- One on each flank of a 3.9 kg inspection robot, to carry it by hand; 300 a year.
- Datum: the flank's flat face, midway between two 4.5 mm holes that are 65 mm apart on a level line. The wall is 3.2 mm thick, and screws can be put in from inside.
- The flat face is 82 mm long and 30 mm high.
- Load: 65 N upward, 20 mm out from the face, when the robot is lifted on one side with its payload.
- Room: wheels begin 52 mm either way along the flank, and their outer faces are 46 mm out. The ground is 50 mm below.
- Gloved hands, wet and gritty floors.

The load makes 65 × 20 = 1,300 N mm at the wall. The feet bear over 13.4 mm of height with the screws in the middle, so each screw pulls 1,300 / 6.7 / 2 = 97 N. That suits M4 threads cut straight into 6061, 10 mm deep.

The piece is milled from the block, then tumbled and anodised. Stress is low, so the hand sets the sizes. It is 74 mm long and stands out 23.5 mm, well inside the wheels. Behind a 7 mm bar is a hollow 56 mm long and 16.5 mm deep.

A 2 mm web closes the underside, so lifting fingers bear on a broad flat and not on a narrow bar. Unbroken, though, it would make the hollow a tray against the flank, 13 mm deep, which holds about 12 ml of water and grit. So the web has two drain holes of 6 mm, 20 mm either side of the middle and 8 mm out from the face. The outer corners have a radius of 6 mm, and the long edges are bevelled by 0.8 mm.

The part in CadQuery (millimetres):

```python
"""Handle. y points out from the flank's face and z up; z = 0 is the underside, 7.5 mm below the line of the holes."""

import cadquery as cq

PITCH = {2: 0.4, 2.5: 0.45, 3: 0.5, 4: 0.7}
TAP_DRILL = {2: 1.6, 3: 2.5, 4: 3.3}
SIDE = 97.5
FLANK_PAD = (82, 30, 1)  # length, height and rise of the plate behind each handle
HANDLE_X = 122
HANDLE_L = 74
HANDLE_H = 15
HANDLE_BAR = 7
HANDLE_LEG = 9
HANDLE_WEB = 2
HANDLE_BEVEL = 0.8
HANDLE_REACH = HANDLE_X - SIDE - FLANK_PAD[2]
HANDLE_SCREW, HANDLE_THREAD = (HANDLE_L - HANDLE_LEG) / 2, 10
HANDLE_DRAINS, HANDLE_DRAIN_D = [(u * 20, 8) for u in (1, -1)], 6  # in the web, which would hold water and grit


def tapped(body, points, d, thread):
    """A blind thread, with the tap drill's hole beyond it."""
    return (
        body.pushPoints(points)
        .hole(d, thread)
        .pushPoints(points)
        .hole(TAP_DRILL[d], thread + 4 * PITCH[d])
    )


def handle_outline():
    """The feet stand on y = 0."""
    return (
        cq.Workplane("XY")
        .box(HANDLE_L, HANDLE_REACH, HANDLE_H, centered=(True, False, False))
        .edges("|Z and >Y")
        .fillet(6)
        .edges("|Z and <Y")
        .fillet(1)
    )


def handle_pocket(grow=0):
    """The hollow for the fingers, open toward the shell."""
    return (
        cq.Sketch()
        .rect(HANDLE_L - 2 * (HANDLE_LEG - grow), 2 * (HANDLE_REACH - HANDLE_BAR + grow))
        .vertices()
        .fillet(5.5 + grow)
        .reset()
    )


pocket = cq.Workplane("XY", origin=(0, 0, HANDLE_WEB)).placeSketch(handle_pocket()).extrude(HANDLE_H)
pocket_bevel = (
    cq.Workplane("XY", origin=(0, 0, HANDLE_H - HANDLE_BEVEL))
    .placeSketch(handle_pocket(), handle_pocket(HANDLE_BEVEL).moved(cq.Location((0, 0, HANDLE_BEVEL))))
    .loft()
)

p = (
    handle_outline()
    .faces("<Z or >Z")
    .edges()
    .chamfer(HANDLE_BEVEL)
    .cut(pocket)
    .cut(pocket_bevel)
)
p = (
    p.copyWorkplane(cq.Workplane("XY", origin=(0, 0, HANDLE_WEB)))
    .pushPoints(HANDLE_DRAINS)
    .hole(HANDLE_DRAIN_D, HANDLE_WEB)
)
p = tapped(
    p.copyWorkplane(cq.Workplane("XZ", origin=(0, 0, HANDLE_H / 2))),
    [(u * HANDLE_SCREW, 0) for u in (1, -1)],
    4,
    HANDLE_THREAD,
)

result = p
```
